- Purpose: keep two swinging blades on the hub of a small rotor.
- Datum: the rotor axis, and the plane of the hub's post tops.
- Hub: two posts, 2.9 mm in diameter, 6.5 mm each side of the axis, ending on that plane with 1.1 mm pilot holes for 1.4 mm screws. A central boss of 3.6 mm ends on the same plane.
- Blade eyes: 5.6 mm in diameter, 2.5 mm thick, in a 2.6 mm gap below the plane. They must turn freely.
- Each blade lifts with 0.18 N about 39 mm outside its post and pulls outward with 7 N at 6,400 rpm.
- Another arm passes 4.6 mm above the plane when the aircraft folds.
- 400,000 a year.

Lift tips each blade up by 0.18 x 39 = 7 N·mm. Spread over the 5.6 mm eye, that is little more than 1 N against the cap, so a plate 0.8 mm thick is enough. PA6 stands up to the eyes rubbing on it.

The plate is a slot shape, 19 x 6 mm, just wider than the eyes it covers. It rests on the post tops, so tightening the screws clamps the posts and not the blades. The screw holes are 1.6 mm.

A collar underneath, 5.4 mm outside and 0.8 mm deep, fits over the central boss with about 0.06 mm of clearance a side. It centres the cap a little closer than the screw holes, which leave 0.1 mm a side. Balance hardly needs it: 0.1 mm off centre, the 0.1 g cap pulls with under 0.005 N at 6,400 rpm. The collar still leaves 1 mm to each eye. The top edge has a 0.3 mm chamfer.

The part in CadQuery (millimetres):

```python
"""Hub cap. The rotor axis is the z axis, and the hub's post tops are at z = 20.4."""

import cadquery as cq

SMALL_CLEAR = 1.6
PIVOT_R = 6.5
HUB_W = 6
HUB_BOSS = 4.2
HUB_Z = (16.9, 17.8, 20.4, 21.2)  # plate, blade eye and cap


def pair(point):
    return [(point[0], point[1]), (-point[0], point[1])]


def make_hub_cap():
    base = cq.Workplane("XY", origin=(0, 0, HUB_Z[2]))
    cap = (
        base.slot2D(2 * PIVOT_R + HUB_W, HUB_W)
        .extrude(HUB_Z[3] - HUB_Z[2])
        .faces(">Z")
        .chamfer(0.3)
    )
    boss = base.circle((HUB_BOSS + 1.2) / 2).circle((HUB_BOSS - 0.45) / 2).extrude(-0.8)
    holes = (
        base.pushPoints(pair((PIVOT_R, 0)))
        .circle(SMALL_CLEAR / 2)
        .extrude(HUB_Z[3] - HUB_Z[2])
    )
    return cap.union(boss).cut(holes)


result = make_hub_cap()
```
